The moving member of a small air slide, 3,000 a year, carries 2 kg and a moment of 4.7 N m on its underside, with four M4 screws on 25 x 35 mm and two 4 mm pins, at 28 and 63 mm from its rear end. Inside it hold two guide bars, 9.5 x 5.6 x 52 mm, that start at 7.5 mm, stand 5.7 mm above the load face with outer sides 18.5 mm off centre, and take M3 screws 14 mm off centre at 18.5, 33.5 and 48.5 mm; one bar must be adjustable sideways to remove play. Between them runs a fixed rail, 16 mm wide, 5.5 mm above the load face; the housing's skirts hang to 12.4 mm up to 20.8 mm off centre, with its underside at 13.5 mm beyond them, M4 mounting bolts must be reached at 14 and 54 mm, and an end plate fastens to the front, at 71 mm, with M4 screws 41 mm apart and 4.8 mm up. The stop block of an optional stroke adjuster fastens to the side away from the adjustable bar, with two M3 screws at 12 and 20 mm, 8.5 mm up.

I make it a channel, as the bars need a floor and two walls. It is extruded in 6063-T6, 49.6 mm wide and 13 mm high, then hard anodised. The load face and the bar seats are milled, since they set the guide's accuracy.

One wall touches its bar at 18.5 mm off centre. The other stands at 18.8 mm, and three M3 set screws through its 6 mm thickness push the second bar inward.

- A groove 18 mm wide lowers the floor to 4.8 mm, which leaves 0.7 mm under the rail.
- Steps in the walls, 11.4 mm high, pass 1 mm below the skirts.
- Two 9.5 mm holes let the mounting bolts' heads through.
- The seats end just ahead of the bars. From there the walls stand 17.5 mm off centre and leave 1.1 mm of metal inside the end plate's threads. At the adjustable bar's width a thread would break through.

CAD program (FreeCAD, mm):

```python
"""Table. The load face lies at z = 0 and the rear end at y = 1, so each y is 1 mm more than the distance from the rear end."""

import math
import FreeCAD as App
import Part
from FreeCAD import Vector

PITCH = {2.5: 0.45, 3: 0.5, 4: 0.7, 5: 0.8}
TAP_DRILL = {2.5: 2.05, 3: 2.5, 4: 3.3, 5: 4.2}
MOUTH = {2.5: 2.8, 3: 3.4, 4: 4.5, 5: 5.6}
CHIP_ROOM = 2  # pitches of drilled hole under a blind thread
DRILL_POINT = 140
EDGE = 0.3  # lead-in chamfers
FACE_STOCK = 0.4  # milled off the extruded working face
BODY_R = 0.4
MOUNT_Y = (15, 55)
DOWEL_D = 4
DOWEL_SLOT = 5
TABLE_Y, TABLE_L, TABLE_W, TABLE_H, TABLE_CHAMFER = 1, 71, 49.6, 13, 2.3
STEP_X, STEP_Z, FLOOR_Z = 21.5, 11.4, 5.7
DATUM_WALL, PRELOAD_WALL = -18.5, 18.8
LAND_X, SEAT_RUN_OUT, SEAT_R = 17.5, 0.3, 4  # ahead of the guide bars the walls stay thick for the plate screws
RELIEF_W, RELIEF_Z = 18, 4.8  # groove that clears the rail
ACCESS_D = 9.5  # holes over the through bolts
WORK_PITCH, WORK_Y, WORK_M = 25, (29, 64), 4  # threads for the load
WORK_DOWEL_DEPTH = 3.5
STOP_BLOCK_Y, STOP_BLOCK_M = (13, 21), 3  # threads for the stroke adjuster's stop block
PLATE_Y = TABLE_Y + TABLE_L
PLATE_SCREW_PITCH, PLATE_SCREW_Z = 41, 4.8
PLATE_SCREW_THREAD = 8
RACE_Z = 8.5
BAR_Y = 8.5
BAR_L, BAR_SCREW_X, BAR_SCREW_PITCH = 52, 14, 15
BAR_MID = BAR_Y + BAR_L / 2
BAR_SCREW_Y = [BAR_MID + k * BAR_SCREW_PITCH for k in (-1, 0, 1)]
SEAT_END = BAR_Y + BAR_L + SEAT_RUN_OUT
PLATE_SCREW = (4, 10)
BAR_SCREW = (3, 10)
SET_SCREW = (3, 6)
SIDES = (-1, 1)


def rounded_outline(corners):
    """A closed outline through corners (x, y) or (x, y, radius)."""
    turns = []
    for i, (x, y, *radius) in enumerate(corners):
        corner = Vector(x, y, 0)
        if not radius:
            turns.append([corner])
            continue
        r = radius[0]
        before = (Vector(*corners[i - 1][:2]) - corner).normalize()
        after = (Vector(*corners[(i + 1) % len(corners)][:2]) - corner).normalize()
        half = before.getAngle(after) / 2
        setback = r / math.tan(half)
        middle = corner + (before + after).normalize() * (r / math.sin(half) - r)
        turns.append([corner + before * setback, middle, corner + after * setback])
    edges = []
    for i, points in enumerate(turns):
        edges.append(Part.LineSegment(turns[i - 1][-1], points[0]).toShape())
        if len(points) == 3:
            edges.append(Part.Arc(*points).toShape())
    return Part.Face(Part.Wire(edges))


def point_depth(d):
    return d / 2 / math.tan(math.radians(DRILL_POINT / 2))


def tapped_hole(origin, normal, m, thread, blind=False):
    """The room of a countersunk thread below a face: blind with its drill point, or drilled through."""
    r, core, top = m / 2, TAP_DRILL[m] / 2, MOUTH[m] / 2
    into = normal * -1
    lead = top - r
    room = [
        Part.makeCone(top, r, lead, origin, into),
        Part.makeCylinder(r, thread - lead, origin + into * lead, into),
    ]
    if blind:
        drilled = thread + CHIP_ROOM * PITCH[m]
        room.append(Part.makeCylinder(core, drilled - thread, origin + into * thread, into))
        room.append(Part.makeCone(core, 0, point_depth(2 * core), origin + into * drilled, into))
    return room[0].multiFuse(room[1:])


def dowel_seat(y, depth, length=DOWEL_D):
    """The room of a locating hole, or of a slot along y, above z = 0."""
    r, c = DOWEL_D / 2, (length - DOWEL_D) / 2
    if c == 0:
        return Part.makeCylinder(r, depth, Vector(0, y, 0))
    outline = Part.Wire([
        Part.Arc(Vector(r, y + c, 0), Vector(0, y + c + r, 0), Vector(-r, y + c, 0)).toShape(),
        Part.LineSegment(Vector(-r, y + c, 0), Vector(-r, y - c, 0)).toShape(),
        Part.Arc(Vector(-r, y - c, 0), Vector(0, y - c - r, 0), Vector(r, y - c, 0)).toShape(),
        Part.LineSegment(Vector(r, y - c, 0), Vector(r, y + c, 0)).toShape(),
    ])
    return Part.Face(outline).extrude(Vector(0, 0, depth))


def table_section():
    """The table's section in (x, z), before its working face is milled."""
    half, slope = TABLE_W / 2, FLOOR_Z - RELIEF_Z
    side = [(half - TABLE_CHAMFER - FACE_STOCK, -FACE_STOCK, BODY_R), (half, TABLE_CHAMFER, BODY_R), (half, TABLE_H, BODY_R), (STEP_X, TABLE_H), (STEP_X, STEP_Z),
            (LAND_X, STEP_Z), (LAND_X, FLOOR_Z), (RELIEF_W / 2, FLOOR_Z), (RELIEF_W / 2 - slope, RELIEF_Z)]
    return rounded_outline(side + [(-x, *rest) for x, *rest in reversed(side)])


section = table_section()
section.Placement = App.Placement(Vector(0, TABLE_Y, 0), App.Rotation(Vector(1, 0, 0), 90))
table = section.extrude(Vector(0, TABLE_L, 0))
# the milled working face
table = table.cut(Part.makeBox(TABLE_W, TABLE_L, FACE_STOCK, Vector(-TABLE_W / 2, TABLE_Y, -FACE_STOCK)))
# seats of the guide bars
seats = rounded_outline([(DATUM_WALL, 0), (PRELOAD_WALL, 0), (PRELOAD_WALL, SEAT_END + SEAT_R, SEAT_R), (DATUM_WALL, SEAT_END + SEAT_R, SEAT_R)])
seats.translate(Vector(0, 0, FLOOR_Z))
table = table.cut(seats.extrude(Vector(0, 0, TABLE_H)))

holes = []
for y in MOUNT_Y:
    r = ACCESS_D / 2
    holes.append(Part.makeCone(r + EDGE, r, EDGE, Vector(0, y, 0)).multiFuse([
        Part.makeCylinder(r, RELIEF_Z - 2 * EDGE, Vector(0, y, EDGE)),
        Part.makeCone(r, r + EDGE, EDGE, Vector(0, y, RELIEF_Z - EDGE)),
    ]))
# Working face: load threads, locating slot and hole, guide bar threads
for s in SIDES:
    for y in WORK_Y:
        holes.append(tapped_hole(Vector(s * WORK_PITCH / 2, y, 0), Vector(0, 0, -1), WORK_M, FLOOR_Z))
for y, length in zip(WORK_Y, (DOWEL_SLOT, DOWEL_D)):
    holes.append(dowel_seat(y, WORK_DOWEL_DEPTH, length))
for s in SIDES:
    for y in BAR_SCREW_Y:
        holes.append(tapped_hole(Vector(s * BAR_SCREW_X, y, FLOOR_Z), Vector(0, 0, 1), BAR_SCREW[0], FLOOR_Z))
# Walls: threads for the preload screws and the stop block
for y in BAR_SCREW_Y:
    holes.append(tapped_hole(Vector(TABLE_W / 2, y, RACE_Z), Vector(1, 0, 0), SET_SCREW[0], TABLE_W / 2 - PRELOAD_WALL))
for y in STOP_BLOCK_Y:
    holes.append(tapped_hole(Vector(-TABLE_W / 2, y, RACE_Z), Vector(-1, 0, 0), STOP_BLOCK_M, TABLE_W / 2 + DATUM_WALL))
# Front end: threads for the end plate
for s in SIDES:
    holes.append(tapped_hole(Vector(s * PLATE_SCREW_PITCH / 2, PLATE_Y, PLATE_SCREW_Z), Vector(0, 1, 0), PLATE_SCREW[0], PLATE_SCREW_THREAD, blind=True))
table = table.cut(holes).removeSplitter()

# Lead-in of the locating slot and hole
rims = [e for e in table.Edges
        if e.BoundBox.ZMax < EDGE / 2 and e.BoundBox.XLength < DOWEL_D + EDGE and abs(e.CenterOfMass.x) < DOWEL_D]
table = table.makeChamfer(EDGE, rims)

result = table
Part.show(result)
```
